Ahead of the main motor, a flooded tail needs about 1.3 kg of lift in sea water, to help hold the whole vehicle level and 0.35 kg light. Measured aft from the hull joint, the bay begins at 332 mm with a 10.5 mm corner radius. Its inner radius is 66 mm up to 365 mm, then narrows along a tangent arc of 591 mm radius. A cable clip begins at 478 mm. The motor's 5.5 mm cable passes through this room on a line 30 degrees above the tail's level split, 30 mm from the axis at the rear and about 49 mm at the front. With the upper shell off, the cable must lift out with its plug on, while this part stays in the lower shell. Depth is 100 m; ten are made a year.

Apart from the cable, nothing needs this stretch of the tail, so the foam fills the full round section. That makes it a turned piece: a billet of 200 kg/m³ closed-cell foam, cut to 65.8 mm radius at the full end and to the shell's curve behind it, 0.2 mm clear for the bond.

It runs from 344 mm, just past the bay's corner radius, to 477 mm, 1 mm short of the clip. The radius there is 55 mm. About 1.6 litres remain after the groove, which gives 1.3 kg of lift.

The cable gets a milled groove, 10 mm wide, from 26 mm off the axis out to the surface over the whole length. Its depth takes in the cable's slant from 30 to 49 mm. It points 30 degrees above the split and so opens above the lower shell's edge. A closed bore would trap the plug.

The part in FreeCAD (millimetres):

```python
"""Stern float. X runs aft from the hull joint.

The groove is drawn toward +Z. The float is fitted turned 60 degrees about X,
so that the groove points to starboard, 30 degrees above the split.
"""

import math
import FreeCAD as App
import Part
from FreeCAD import Vector

R = 75
WALL = 9
TAIL_RADIUS = 600  # the float ends within the tail's first arc
TAIL_STRAIGHT = 365
FLOAT_GAP = 0.2
STERN_FLOAT = (344, 477)
LEAD_WAY_W, LEAD_WAY_R = 10, 26  # groove in the stern float; it opens above the seam, so the main motor's lead lifts out


def on_arc(u, inset):
    """The point at station u on the tail's first arc, inset under the skin."""
    r = R - TAIL_RADIUS + math.sqrt((TAIL_RADIUS - inset) ** 2 - (u - TAIL_STRAIGHT) ** 2)
    return Vector(u, r, 0)


def float_section(first, last):
    """The half section of the float between two stations, closed along the axis."""
    inset = WALL + FLOAT_GAP
    arc_start = on_arc(TAIL_STRAIGHT, inset)
    arc_middle = on_arc((TAIL_STRAIGHT + last) / 2, inset)
    arc_end = on_arc(last, inset)
    arc = Part.Arc(arc_end, arc_middle, arc_start).toShape()
    lines = Part.makePolygon([
        arc_start,
        Vector(first, R - inset, 0),
        Vector(first, 0, 0),
        Vector(last, 0, 0),
        arc_end,
    ])
    return Part.Face(Part.Wire([arc] + lines.Edges))


first, last = STERN_FLOAT
block = float_section(first, last).revolve(Vector(0, 0, 0), Vector(1, 0, 0), 360)
lead_way = Part.makeBox(last - first + 20, LEAD_WAY_W, R, Vector(first - 10, -LEAD_WAY_W / 2, LEAD_WAY_R))

result = block.cut(lead_way)
Part.show(result)
```
